Two rods, one each side of a lead screw, link its nut to a head through springs. The springs give way when the head is held up. 100 rods a year.

Datum: front face of the head's nut block, forward positive.

- Block: 19.05 thick, with a 6.5 hole in which the rod slides.
- Nut flange with its cover plate: from 26.5 to 36.02, holes 6.7. A washer with an M4 screw in the rod's end keeps it on.
- Front spring, round the rod: 11 outside, wire 1, ten coils in all, 24.5 long at rest. It pushes the flange forward against the washer. An equal spring behind the block, round the sleeve named below, draws the rod back against the block.
- Driven back, the flange slides 10 toward the block, then stops hard on the rod.
- Driven forward, the nut draws the rod out by 10. Behind the block, an M4 screw joins the rod's end to a sleeve that starts at -29.05.

The drive can reach 400 N, shared by both rods.

One turned piece is guide, spring seat and stop. Type 303 stainless turns well, and passivated it needs no coating that would change the sliding fit.

From the rear:

- **6.4 across, 29.05 long:** slides in the block with 0.1 of play. It stands 10 out behind, so the whole 19.05 of the hole still guides it when it is drawn forward by 10.
- **Collar, 11 across, 2 thick:** seats the spring over its full width and rests on the block.
- **8 across, up to 16.5:** fits inside the spring's 9 bore. Its step stops the flange after 26.5 - 16.5 = 10. The spring is then 14.5 long, and its ten coils would only be solid at about 10.
- **6.4 across, up to 36.02:** passes through the flange and ends level with the cover plate, so the washer clamps on the rod and leaves the nut free to slide.

Both ends have M4 threads, 9 deep. Round a thread, 19.6 mm² remain: 200 / 19.6 = 10 MPa.

The part in FreeCAD (millimetres):

```python
"""Cushion rod."""

from math import radians, tan

import FreeCAD as App
import Part
from FreeCAD import Vector

UP = Vector(0, 0, 1)
DOWN = Vector(0, 0, -1)
SHEET = 1.52
PLATE_19 = 19.05
PITCH = {3: 0.5, 4: 0.7, 5: 0.8, 8: 1, 10: 1.5}  # M8 is fine
NUT_BLOCK_Y = 474
NUT_FLANGE_T = 8
NUT_FACE = NUT_BLOCK_Y - PLATE_19 / 2
CUSHION_TRAVEL = 10
CUSHION_L, CUSHION_COLLAR, CUSHION_HOLE, CUSHION_STEP = 24.5, 2, 6.5, 8
CUSHION_SPRING = dict(wire=1, outer=11, active_coils=8, free_length=40.5, fitted_length=CUSHION_L)
CUSHION_SEAT, SLEEVE_L = NUT_FLANGE_T + SHEET, CUSHION_L - CUSHION_TRAVEL
NUT_SEAT = NUT_FACE - CUSHION_COLLAR - CUSHION_L


def drilled(shape, d, depth, mouth, out=UP, point=False):
    """A hole from mouth on a face that looks along out; point: it ends in the drill's cone."""
    shape = shape.cut(Part.makeCylinder(d / 2, depth, mouth, -out))
    if point:
        shape = shape.cut(Part.makeCone(d / 2, 0, d / 2 / tan(radians(59)), mouth - out * depth, -out))
    return shape


def tapped(shape, m, depth, mouth, out=UP):
    """A blind thread; the tap drill goes three pitches deeper."""
    shape = drilled(shape, m - PITCH[m], depth + 3 * PITCH[m], mouth, out, point=True)
    return drilled(shape, m, depth, mouth, out)


def turned(profile):
    """Revolves corners (diameter, z) about z."""
    points = [Vector(d / 2, 0, z) for d, z in profile]
    face = Part.Face(Part.makePolygon(points + points[:1]))
    return face.revolve(Vector(0, 0, 0), UP, 360)


# Origin: on the nut block's face; z points to the nut. One end slides in the block, and the nut's flange slides on the other as far as the step
guide, collar, stop = CUSHION_HOLE - 0.1, CUSHION_SPRING["outer"], CUSHION_COLLAR + SLEEVE_L
rear, front = -PLATE_19 - CUSHION_TRAVEL, NUT_FACE - NUT_SEAT + CUSHION_SEAT
rod = turned([(0, rear), (guide - 0.4, rear), (guide, rear + 0.2), (guide, 0), (collar, 0), (collar, CUSHION_COLLAR), (CUSHION_STEP, CUSHION_COLLAR), (CUSHION_STEP, stop),
              (guide, stop), (guide, front - 0.2), (guide - 0.4, front), (0, front)])
for z, out in ((rear, DOWN), (front, UP)):
    rod = tapped(rod, 4, 9, Vector(0, 0, z), out)

result = rod
Part.show(result)
```
